A drone's outer wing panel slides in and out on this beam, which runs inside a fixed tube of 29.6 mm bore on two glued-on rings centred 9 and 223 mm from its inner end. The panel's socket, 25.2 mm in bore, covers it from 716 mm outward and is held by an M4 screw from below at 820 mm; a 4 mm latch pin comes from behind and must catch it at 250 mm when the panel is out, and again after it has slid in by 450 mm. Lift of 158 N acts 701 mm from the inner end, the same part should serve left and right wings, and the need is 48 a year.

The panel's lift hangs 478 mm beyond the outer ring, which makes 76 N·m. The socket sets the outside at 25 mm. A wall of 0.8 mm in 7075 gives 357 mm³ and 212 MPa, against a yield of 503, and keeps the moving mass low.

I saw the tube to 830 mm, so that it reaches 10 mm past the panel's screw. The latch holes are at 250 and 700 mm, which is the travel of 450 apart. They are 5 mm for a 4 mm pin, so the pin drops in while the panel is still settling. They pierce only the rear wall, at mid-height, where bending stress is near zero.

The screw's 4.2 mm hole goes through both top and bottom. Turned over for the other wing, the tube still has its latch holes behind and a screw hole below. Hard anodising protects the surface where it slides.

The part in build123d (millimetres):

```python
"""Outer spar. One piece for both wings, turned over for the right one."""

from functools import cache
from build123d import *

SLIDE = 450
OUTER_SPAR, OUTER_SPAR_D, OUTER_SPAR_WALL = (520, 1350), 25, 0.8
PANEL_SCREW_Y = 1340
LATCH_Y = 770
LATCH_HOLE = 5
CUT = Mode.SUBTRACT


def rod(d, start, end):
    """A cylinder from point to point."""
    way = Vector(end) - Vector(start)
    return Solid.make_cylinder(d / 2, way.length, Plane(origin=start, z_dir=way))


@cache
def make_tube(d, wall, length, holes=()):
    """A spar along Y. Each hole is (diameter, direction, distance from the inner end), through one wall.."""
    with BuildPart() as tube:
        add(rod(d, (0, 0, 0), (0, length, 0)))
        add(rod(d - 2 * wall, (0, 0, 0), (0, length, 0)), mode=CUT)
        for size, out, y in holes:
            add(rod(size, (0, y, 0), Vector(0, y, 0) + Vector(out) * d), mode=CUT)
    return tube.part


OUTER_SPAR_HOLE = (*[(LATCH_HOLE, (-1, 0, 0), y - OUTER_SPAR[0]) for y in (LATCH_Y, LATCH_Y + SLIDE)],
                   *[(4.2, (0, 0, way), PANEL_SCREW_Y - OUTER_SPAR[0]) for way in (-1, 1)])

result = make_tube(OUTER_SPAR_D, OUTER_SPAR_WALL, OUTER_SPAR[1] - OUTER_SPAR[0], OUTER_SPAR_HOLE)
```
